Each roller of a peristaltic pump turns on two small ball bearings, and needs an axle to carry them between the two discs of the rotor.

With the axle's middle as datum, the discs lie from 11 to 13 mm on both sides. They are 2 mm thick, with holes reamed to 3.98 mm, and the axle must stay fast in them. The bearings are 4 × 9 × 4 mm and lie from 6.5 to 10.5 mm on both sides. They must not creep inward. Their inner rings are 5.6 mm across at the face and their outer rings begin at 5.7 mm; the outer rings turn with the roller, at about 1,300 rpm. Between the bearings the roller's bore is 7.5 mm.

At worst one roller takes the tube's whole push, 150 N, shared equally by its bearings. Media may get in if a tube splits. A pump has three axles, so 9,000 are needed a year.

Two bearings have to stay 13 mm apart on a slim axle, so I turn the spacer and the axle as one piece. A collar 13 mm long stands between two 4 mm journals, and each bearing is pressed up to its shoulder.

The collar is 5.4 mm across. That backs the inner rings but stays clear of the outer rings, which begin at 5.7 mm and turn.

Each journal runs on through the bearing to the disc's outer face, so the axle is 26 mm long. In the discs' 3.98 mm holes it has 0.02 mm of press, which holds it without screws. Small chamfers at the ends lead it in.

Each bearing passes on 75 N, 3.5 mm from the middle of its disc. At the shoulder, where the 4 mm journal begins, that gives 75 × 3.5 / (π × 4³ / 32) = 42 MPa, low for 303 stainless. This steel turns easily and won't rust if a tube splits. The journals are ground in line, since both bearings sit on them.

The model, in FreeCAD:

```python
"""Roller axle."""

import FreeCAD as App
import Part
from FreeCAD import Vector

DISC_T = 2
DISCS_Z = (16, 40)
ROLLER_L = 21
RACE_W = 4
AXLE_D = 4
AXLE_COLLAR = 5.4
AXLE_L = DISCS_Z[1] + DISC_T - DISCS_Z[0]


def turned(*profile):
    """A round piece from its corners (diameter, z)."""
    points = [Vector(d / 2, 0, z) for d, z in profile]
    face = Part.Face(Part.makePolygon(points + points[:1]))
    return face.revolve(Vector(0, 0, 0), Vector(0, 0, 1), 360)


def axle_profile():
    land = ROLLER_L / 2 - RACE_W
    half = [(AXLE_COLLAR, land), (AXLE_D, land), (AXLE_D, AXLE_L / 2 - 0.3), (AXLE_D - 0.4, AXLE_L / 2)]
    return [(d, -z) for d, z in reversed(half)] + half


result = turned((0, -AXLE_L / 2), *axle_profile(), (0, AXLE_L / 2))
Part.show(result)
```
